The rearmost strap over the foot of a robot's open shoe closes in two halves, and this is the half that rises on the outer side. From the ankle axis, an M4 screw holds it 74 mm below and 47 mm ahead, in a 3 mm gap between the shoe's 123 mm wide tray and a metal cheek. The rim of the tray's wall slopes there, from 55 mm below the axis at the tab's front edge to 40 mm at its rear edge. The mating strap comes over from the inner side, 44 mm wide and 3 mm thick with a loop face below, and its top should lie about 18 mm below the axis. In swing the pair lifts a 2 kg shoe, about 40 N with its acceleration. Each year takes 100.

The tab lies under the mating strap, so it gets the hook face, on its upper side. I cut it flat from padded cloth, 3 mm thick to fill the gap at the cheek and 44 mm wide to match its partner.

One 4.5 mm hole for the screw sits 9 mm from the end. The cheek clamps the cloth round it, so the hole alone doesn't carry the pull.

From its lower end the tab goes up 15 mm, bends over the foot on a 44 mm radius and runs 35 mm across the top. That is about 121 mm of cloth in all. The bend as drawn starts 68 mm below the axis, so it cuts through the tray's wall. The real cloth goes up over the rim first, which takes about 3 mm more at mid-width, and its end lies that much nearer the outer side. The flat pattern can stay as it is. The flat top and most of the outer bend lie under the other strap. The 32 by 44 mm left on top alone see 40 / 1,408 = 0.028 MPa of shear, which is light for hook and loop.

The model, in CadQuery:

```python
"""Ankle tab, in its worn shape. The origin is the middle of its lower end, on the face toward the tray,
83 mm below and 47 mm ahead of the ankle axis; X points up and Z outward."""

import cadquery as cq

CLEAR = {2: 2.4, 2.5: 2.9, 3: 3.4, 4: 4.5, 5: 5.5, 6: 6.6, 8: 9}
STIRRUP_IN = 135
CHEEK_T = 3
FOOT_STRAP_T = 3
SHOE_W = STIRRUP_IN - 2 * (CHEEK_T + FOOT_STRAP_T)
FOOT_STRAPS = {"Toe": (-145, -85, 40, -44, 30), "Instep": (-96, -76, 50, -32, 36), "Ankle": (-47, -74, 44, -18, 44)}  # place and height of the screw, width, top, radius
FOOT_STRAP_HEM = 9


def foot_strap(name):
    """The tab rises on the outer side of the tray; the strap comes from the inner side, and closes over it by hook and loop."""
    _, screw_z, width, top, radius = FOOT_STRAPS[name]
    leg, span = top - 2 * FOOT_STRAP_T - radius - screw_z + FOOT_STRAP_HEM, SHOE_W - 2 * radius
    outer = radius + FOOT_STRAP_T
    return (
        cq.Workplane("XZ")
        .moveTo(0, 0)
        .lineTo(leg, 0)
        .tangentArcPoint((radius, -radius))
        .line(0, -span)
        .line(FOOT_STRAP_T, 0)
        .line(0, span)
        .tangentArcPoint((-outer, outer))
        .lineTo(0, FOOT_STRAP_T)
        .close()
        .extrude(width / 2, both=True)
        .copyWorkplane(cq.Workplane("XY", origin=(0, 0, FOOT_STRAP_T)))
        .pushPoints([(FOOT_STRAP_HEM, 0)])
        .hole(CLEAR[4], FOOT_STRAP_T)
    )


result = foot_strap("Ankle")
```
